This is the flexible, externally toothed member of a 100:1 strain wave gear. Heights count from the face that seats on the output ring.

- Meshes with a rigid ring of 202 teeth, height 7.2 to 12.2, tip circle 35.21 mm, gaps 0.28 mm deep with 12° flanks and about 0.30 mm wide at the tip circle. Below it the ring's bore is 36.5 mm.
- A 33.99 mm bearing, 4 mm wide at height 10, springs this part out 0.175 mm at two opposite places. They travel round at 3,500 rpm, without end.
- Seat: 22 mm pad, 12.495 mm hub. Nine M3 screws on 17 mm from 20°; three 2 mm pins on 18.8 mm from 0°, standing 1.4 mm high.
- A clamp plate, flat to 22 mm, presses from inside.
- Torque 5.3 N m running, 34 N m for a moment.
- Room ends at height 12.2.
- The shop hobs nothing finer than module 0.3. 4,000 a year.

Billions of bends make fatigue the measure, so the part is thin and the corners of its diaphragm are rounded. It is turned from 42CrMo4 bought tempered, since heat treatment after turning would warp the wall.

The cup is 12 mm long with a 34 mm bore and a 0.25 mm wall. Under the teeth 0.325 mm remains. The rim is lifted by 0.175 × 12/10 = 0.21 mm, which bends it to 210,000 × 3 × 0.21 × 0.1625/17.16² = 73 MPa. The diaphragm tapers from 0.32 mm at the boss to 0.18 mm at 28 mm diameter, to spread its bending. At that waist 34 N m gives 34,000/(2π × 14² × 0.18) = 153 MPa of shear.

The 200 teeth have a module of 0.175, too fine to hob here, so one stroke of a ring broach cuts them all. The boss is 1.5 mm thick. Its ground 12.5 mm bore does the centring; the pin holes are 2.1 mm, so the pins only stop a slip.

The model, in FreeCAD:

```python
"""Flexspline. The thin toothed cup, round as it is made; z = 0 is the back of its boss."""

import FreeCAD as App
import Part
from FreeCAD import Vector
from math import atan, cos, degrees, pi, radians, sin, tan

EDGE = 0.3
ROOT_R = 0.5  # chamfer on the bore's back edge, clears the 0.5 radius at the foot of the hub
PIN_PLAY = 0.1  # on the pins' holes in the cup: the hub centres it, its screws drive it, the pins only stop a slip
CUP_TEETH = 200
PRESSURE = 12
TIP_D, TOOTH_DEPTH, TOOTH_W = 35.21, 0.28, 4.5
TIP_W = 0.23  # a tooth of the cup at the tip circle, before its relief
TIP_R, TIP_H = 0.15, 0.09  # radius and height of the tip relief: the tips pass 0.03 clear, and 0.01 at 34 N m
HUB_D = 12.5
CUP_BORE = 34
CUP_L = 12
CUP_WALL = 0.25
FOOT_T, DIAPHRAGM_T, WAIST_D, WAIST_R = 0.32, 0.18, 28, 10
KNEE_R, HEEL_R, BOSS_R = 0.6, 0.8, 0.6  # inside and outside of the cup's corner, foot of the boss
BOSS_D, BOSS_T = 22, 1.5
TOOTH_RAMP = 0.8
WALL_D, FOOT_Z, DIAPHRAGM_Z = CUP_BORE + 2 * CUP_WALL, BOSS_T - FOOT_T, BOSS_T - DIAPHRAGM_T
CUP_PCD, CUP_SCREWS, CUP_SCREW_AT = 17, 9, 20
CUP_HOLE_D = 3.3
CUP_PIN_PCD = 18.8
CUP_PINS = 3
CUP_PIN_D = 2
CAM_AT = -30


def polar(r, angle):
    return r * cos(radians(angle)), r * sin(radians(angle))


def profile(*corners):
    """A face in the XZ plane from its corners (x, z, radius); a corner of radius 0 stays sharp."""
    points = [Vector(x, 0, z) for x, z, _ in corners]
    joints = []
    for i, (_, _, radius) in enumerate(corners):
        p = points[i]
        if radius == 0:
            joints.append((p,))
            continue
        back = (points[i - 1] - p).normalize()
        ahead = (points[(i + 1) % len(points)] - p).normalize()
        half = back.getAngle(ahead) / 2
        middle = (back + ahead).normalize()
        reach = radius / tan(half)
        joints.append((p + back * reach, p + middle * (radius / sin(half) - radius), p + ahead * reach))
    edges = []
    for i, joint in enumerate(joints):
        if len(joint) == 3:
            edges.append(Part.Arc(*joint).toShape())
        edges.append(Part.LineSegment(joint[-1], joints[(i + 1) % len(joints)][0]).toShape())
    return Part.Face(Part.Wire(edges))


def tooth_gap(way, half, slope):
    """One gap between teeth, on the X axis; way 1 cuts outward from the tip circle. half: its half width there, before the tip relief."""
    lean = atan(slope)
    root_r = (half - TOOTH_DEPTH * slope) / tan(pi / 4 - lean / 2)

    def point(depth, across):
        r = TIP_D / 2 + way * depth
        return Vector(*polar(r, degrees(across / r)), 0)

    def flank(side):
        """Three points of the tip's arc, which begins in the air, and the foot of the straight."""
        arc = [point(TIP_H - TIP_R * (sin(a) - sin(lean)), side * (half - TIP_H * slope + TIP_R * (cos(lean) - cos(a)))) for a in (radians(65), radians(40), lean)]
        return *arc, point(TOOTH_DEPTH - root_r * (1 - sin(lean)), side * root_r * cos(lean))

    near, far = flank(-1), flank(1)
    outline = [
        Part.Arc(*near[:3]),
        Part.LineSegment(*near[2:]),
        Part.Arc(near[3], point(TOOTH_DEPTH, 0), far[3]),
        Part.LineSegment(far[3], far[2]),
        Part.Arc(*far[2::-1]),
        Part.LineSegment(far[0], near[0]),
    ]
    return Part.Face(Part.Wire([curve.toShape() for curve in outline]))


def cup_gap():
    slope = tan(radians(PRESSURE)) + pi / CUP_TEETH
    return tooth_gap(-1, (pi * TIP_D / CUP_TEETH - TIP_W) / 2, slope)


wall = profile(
    (HUB_D / 2 + ROOT_R, 0, 0),
    (BOSS_D / 2, 0, 0),
    (BOSS_D / 2, FOOT_Z, BOSS_R),
    (WAIST_D / 2, DIAPHRAGM_Z, WAIST_R),
    (WALL_D / 2, DIAPHRAGM_Z, HEEL_R),
    (WALL_D / 2, CUP_L - TOOTH_W - TOOTH_RAMP, 0),
    (TIP_D / 2, CUP_L - TOOTH_W, 0),
    (TIP_D / 2, CUP_L - EDGE, 0),
    (TIP_D / 2 - EDGE, CUP_L, 0),
    (CUP_BORE / 2, CUP_L, 0),
    (CUP_BORE / 2, BOSS_T, KNEE_R),
    (HUB_D / 2, BOSS_T, 0),
    (HUB_D / 2, ROOT_R, 0),
)
part = wall.revolve(Vector(0, 0, 0), Vector(0, 0, 1), 360)

holes = []
for i in range(CUP_SCREWS):
    x, y = polar(CUP_PCD / 2, CUP_SCREW_AT + i * 360 / CUP_SCREWS)
    holes.append(Part.makeCylinder(CUP_HOLE_D / 2, BOSS_T + 2, Vector(x, y, -1)))
for i in range(CUP_PINS):
    x, y = polar(CUP_PIN_PCD / 2, i * 360 / CUP_PINS)
    holes.append(Part.makeCylinder((CUP_PIN_D + PIN_PLAY) / 2, BOSS_T + 2, Vector(x, y, -1)))
part = part.cut(holes)

gap = cup_gap().translated(Vector(0, 0, CUP_L)).extrude(Vector(0, 0, -TOOTH_W - TOOTH_RAMP))
gaps = [gap.rotated(Vector(0, 0, 0), Vector(0, 0, 1), CAM_AT + (180 + i * 360) / CUP_TEETH) for i in range(CUP_TEETH)]
part = part.cut(gaps)

result = part
Part.show(result)
```
